Above a router's moving head, a bracket holds the extraction hose clear of the motor. Two posts carry it.

- Each post stands on a horizontal motor plate and ends under the bracket, 301 mm higher. Plate and bracket both have 9 mm holes for the post's fixings.
- The posts stand 146 mm apart. Between them is a motor 86 mm wide.
- They pass through the roof of a sheet cover 67 mm above the plate, whose openings are 23 mm square.
- The hose is held 179 mm in front of the posts and may pull 100 N sideways, in any direction.
- The head stops and starts at 1.5 m/s², so weight counts.
- The posts are in plain sight.

600 a year.

Square bar, 20 x 20 mm, sawn to 301 mm: it passes the cover's openings with 1.5 mm all round and leaves 20 mm to the motor.

A pull across the head also twists the bracket, which loads the posts with 100 x 179 / 146 = 123 N each, one forward and one back. With each post's 50 N share of the pull, that is (123 + 50) x 301 / 1333 = 39 MPa at the foot. The tops move by about 1.3 mm, which a hose doesn't notice. Aluminium 6061-T6 is therefore ample, at a third of steel's weight.

Each end has an M8 thread, 18 mm deep, with 6 mm of metal left beside it. One screw from below and one from above hold the post, and its flat end takes the tipping. No welding or feet are needed, and both ends are alike, so it can't be fitted upside down.

Powder coat matches it to the covers.

CAD program (build123d, mm):

```python
"""Hose post. Stands on the Z motor's plate, and rises through the hood."""

from build123d import *

PITCH = {3: 0.5, 4: 0.7, 5: 0.8, 6: 1, 8: 1.25, 10: 1.5, 12: 1.75, 20: 2.5}
UP = (0, 0, 1)
DOWN = (0, 0, -1)
CARRIAGE_Z = (1052, 1560)
TOP_PLATE_T = 15
Z_MOTOR_Z = CARRIAGE_Z[1] + TOP_PLATE_T
MAST_T = 4
MAST_POST = 20
MAST_TOP = 1880
FOOT_ON = (Align.CENTER, Align.CENTER, Align.MIN)


def aim(point, way, across=None):
    """A place at point whose z runs along way."""
    return Plane(point, x_dir=across, z_dir=way).location


def about(size, middle=0):
    return middle - size / 2, middle + size / 2


def block(xs, ys, zs, mode=Mode.ADD):
    with Locations((min(xs), min(ys), min(zs))):
        Box(*(abs(b - a) for a, b in (xs, ys, zs)), align=Align.MIN, mode=mode)


def bosses(points, d, length, way=UP, mode=Mode.ADD):
    with Locations(*(aim(point, way) for point in points)):
        Cylinder(d / 2, length, align=FOOT_ON, mode=mode)


def holes(points, d, depth, way=DOWN):
    bosses(points, d, depth, way, Mode.SUBTRACT)


def blind_threads(points, d, depth, way=DOWN):
    """Tapped holes, drilled three pitches deeper than their thread."""
    holes(points, d, depth, way)
    holes(points, round(d - PITCH[d] + 0.01, 1), depth + 3 * PITCH[d], way)


length = MAST_TOP - MAST_T - Z_MOTOR_Z
with BuildPart() as piece:
    block(about(MAST_POST), about(MAST_POST), (0, length))
    blind_threads([(0, 0, 0)], 8, 18, UP)
    blind_threads([(0, 0, length)], 8, 18)

result = piece.part
```
